The rear eye of a robot's elbow cylinder hangs on a Ø50 pin between two cheeks, and something must keep it near the middle. One is needed on each side of the eye, 24 a year in all.

Measured along the pin from the eye's middle, each cheek's face is at 70 mm. The eye holds a spherical bearing whose inner ring is 35 mm wide and 56 mm across. The eye itself is just as wide, is open to at least 68 mm across round that ring, and must stay free to tilt by 6°. The cylinder's other end fixes where it lies sideways, so this end has to float. The cheeks are welded, and their distance scatters by up to 1 mm a side.

The cylinder's thrust goes through the pin, so only light side forces arrive here. Oil mist and grit are all around.

Between the bearing's ring and the cheek there are 70 - 17.5 = 52.5 mm. I make the spacer 51.3 mm long. The 1.2 mm of play is more than the welded cheeks scatter, so the eye is never clamped and the other end keeps control of the cylinder's place.

It is a plain sleeve of 56 mm outside, the same as the bearing's inner ring. It touches that ring only, so the eye can tilt round it. The bore is 50.3 mm and slides over the pin by hand.

With so little load, S355 tube is strong enough. It is turned to length in one short job and zinc plated, because paint would rub off on the pin and flake into the bearing.

CAD program (OpenSCAD, mm):

```openscad
// Bracket spacer, drawn along the pin: z = 0 is its end at the cheek, and z points to the eye's middle.

$fn = 96;

PIN_D = 50;
BRACKET_GAP = 70;
EYE_T = 35;
EYE_INNER_D = 56;
PLAY = 1.2;
eps = 0.1;

module ring(outer, inner, height) {
    difference() {
        cylinder(d = outer, h = height);
        translate([0, 0, -eps])
            cylinder(d = inner, h = height + 2 * eps);
    }
}

ring(EYE_INNER_D, PIN_D + 0.3, BRACKET_GAP - EYE_T / 2 - PLAY);
```
